- A loader's track frame swings on a round steel trunnion. This part keeps the frame from sliding off outward.
- Datum: the frame's outer face, square to the trunnion.
- Trunnion: 129.8 mm diameter. Its snap ring, 135 mm outside and 2.5 mm thick, sits in a groove from 5.5 to 8.2 mm outward of the datum.
- The frame side offers a flat face from the trunnion outward, broken by two ring gaps, from 138 to 141 mm and from 148 to 150.6 mm diameter. Inside the first gap it is the end of a phosphor bronze bush, outside it steel. Screw heads stand on it, with their inner edges on a 166 mm circle.
- Axial play wanted: 0.5 mm.
- Motion: 12° of swing at 4°/s, many times a shift.
- Side load: up to 10 kN when the machine turns on the spot.
- Greased, but sand is near.
- 80 a year.

Between a swinging steel frame and a fixed snap ring, something softer should wear. Phosphor bronze slides well on steel at this slow swing, even with poor grease. Inside 138 mm the washer meets the frame's bush, bronze on bronze, which slides less well; but it is free to turn with the frame and slide on the steel snap ring.

The thickness is taken from where the snap ring bears. A side load pushes it against the groove's far edge, so it bears at 8.2 - 2.5 = 5.7 mm, and 5.7 mm less 0.5 mm of play makes 5.2 mm. Taken from the groove's near edge, at 5.5 mm, the washer would be 5 mm thick and leave 0.7 mm of play, 0.2 mm too much. At 5.2 mm the snap ring still goes in, with 0.3 mm to spare. The bore is 130.15 mm, so the washer turns freely on the trunnion with 0.35 mm of clearance. Outside it measures 156 mm and stays 5 mm clear of the screw heads.

On the frame side 10 kN spreads over about 4,100 mm², or 2.4 MPa. The snap ring touches only a narrow band of about 800 mm², which sees 12.5 MPa; bronze bears both.

All edges have 0.5 mm chamfers and both faces are alike, so it can't go on the wrong way round. It is turned from bronze tube, which wastes far less metal than solid bar.

The part in FreeCAD (millimetres):

```python
"""Thrust washer."""

import FreeCAD as App
import Part
from FreeCAD import Vector

JOURNAL_D = 130
THRUST_D = 156
THRUST_T = 5.2  # leaves 0.5 of play with the snap ring against its groove's far edge

washer = Part.makeCylinder(THRUST_D / 2, THRUST_T)
washer = washer.cut(Part.makeCylinder((JOURNAL_D + 0.15) / 2, THRUST_T + 2, Vector(0, 0, -1)))
washer = washer.makeChamfer(0.5, [e for e in washer.Edges if isinstance(e.Curve, Part.Circle)])

result = washer
Part.show(result)
```
